- Covers the round root of a robot's upper arm and the screws in it, and continues the line of the 134 mm drum behind it.
- Datum: the shoulder axis, on the arm's inner face.
- Arm root: a disc of 128 mm, 32 mm thick, open on its outer side inside a rim 12 mm wide. The arm leaves it along X, 84 mm wide, with 12 mm fillets at the root.
- Two M4 threads enter the disc's edge, square to X on both sides, 16 mm from the inner face.
- A sheet lid on the arm's outer face begins 76 mm from the axis.
- The drum does not turn with the arm, and ends 2 mm behind the arm's inner face. It has a zero mark opposite the arm; the cap needs its partner 3 mm from its inner edge.
- It turns with the arm and bears only knocks from hands. Indoors, one a year.

As a cover for one machine, this is a cup with a gap in its wall, a ledge and two bosses. Powder printing in PA12 makes all of that in one piece without a mould, and paint gives the colour.

Outside it is 134 mm, flush with the drum. The 2.6 mm wall leaves 0.4 mm round the arm's disc, which is room for paint; at the two bosses it is 0.2 mm. A ledge at 32 mm lands on the disc's rim and sets the depth; the cap ends at 42 mm.

The gap for the arm is 94 mm wide. The fillets broaden the arm to about 87 mm at the wall's inner face, so a gap cut to 84 would foul them.

Round each 4.5 mm screw hole a boss thickens the wall to 2.8 mm and ends 0.2 mm short of the disc, 64.2 mm from the axis. Bosses that filled the wall in to the disc would stand 128 mm apart, just the disc's diameter, and the cap would bind on the paint as it slides on. Without bosses the screws could draw the shell in by 0.4 mm; with these it is no more than 0.2 mm. A 2 mm dimple opposite the arm is the zero mark.

The part in OpenSCAD (millimetres):

```openscad
// Shoulder cap.

$fn = 96;

eps = 0.01;

CLEAR_4 = 4.5;
DRILL_POINT = 0.3;  // height of a 118 degree point, in diameters
// the dimples by which an axis is zeroed, and how far from their edge
WITNESS_D = 2;
WITNESS_DEEP = 0.8;
WITNESS_IN = 3;
DRUM_D = 134;
ARM_T = 32;
ARM_ROOT = 128;
ARM_W = 84;
ARM_CAP = 42;

wall = (DRUM_D - ARM_ROOT) / 2 - 0.4;
boss = (DRUM_D - ARM_ROOT) / 2 - 0.2;  // ends short of the arm's disc, which leaves room for paint
edge = 3;

// Half section of a drum with a rounded top edge; low is its lower left corner.
module half_drum(r, length, edge, low = 0) {
    hull() {
        translate([low, low]) square([r - edge - low, length - low]);
        translate([low, low]) square([r - low, length - edge - low]);
        translate([r - edge, length - edge]) circle(edge, $fn = 48);
    }
}

// A cup that is open at z = 0.
module shell_section(d, length, edge, wall) {
    difference() {
        half_drum(d / 2, length, edge);
        half_drum(d / 2 - wall, length - wall, max(edge - wall, 1), -eps);
    }
}

// A plain hole that opens toward +z.
module drilled(d, depth) {
    translate([0, 0, -depth]) cylinder(d = d, h = depth + eps);
}

// A blind hole that ends in the drill's point.
module pointed(d, depth) {
    rotate_extrude()
        polygon([
            [0, -depth - DRILL_POINT * d],
            [d / 2, -depth],
            [d / 2, eps],
            [0, eps]
        ]);
}

// One of two dimples that stand side by side when an axis is at zero.
module witness() {
    pointed(WITNESS_D, WITNESS_DEEP);
}

module cap_screws(r) {
    for (side = [-1, 1])
        translate([0, side * r, ARM_T / 2])
            rotate([-90 * side, 0, 0])
                children();
}

difference() {
    union() {
        rotate_extrude($fn = 360) {
            shell_section(DRUM_D, ARM_CAP, edge, wall);
            translate([ARM_ROOT / 2 - 5, ARM_T])
                square([(DRUM_D - ARM_ROOT) / 2 + 4, 3]);
        }
        cap_screws(DRUM_D / 2)
            translate([0, 0, -boss]) cylinder(d = 10, h = boss);
    }
    translate([0, -ARM_W / 2 - 5, -eps])
        cube([DRUM_D, ARM_W + 10, ARM_T + eps]);
    cap_screws(DRUM_D / 2)
        drilled(CLEAR_4, 4);
    translate([-DRUM_D / 2, 0, WITNESS_IN])
        rotate([0, -90, 0])
            witness();
}
```
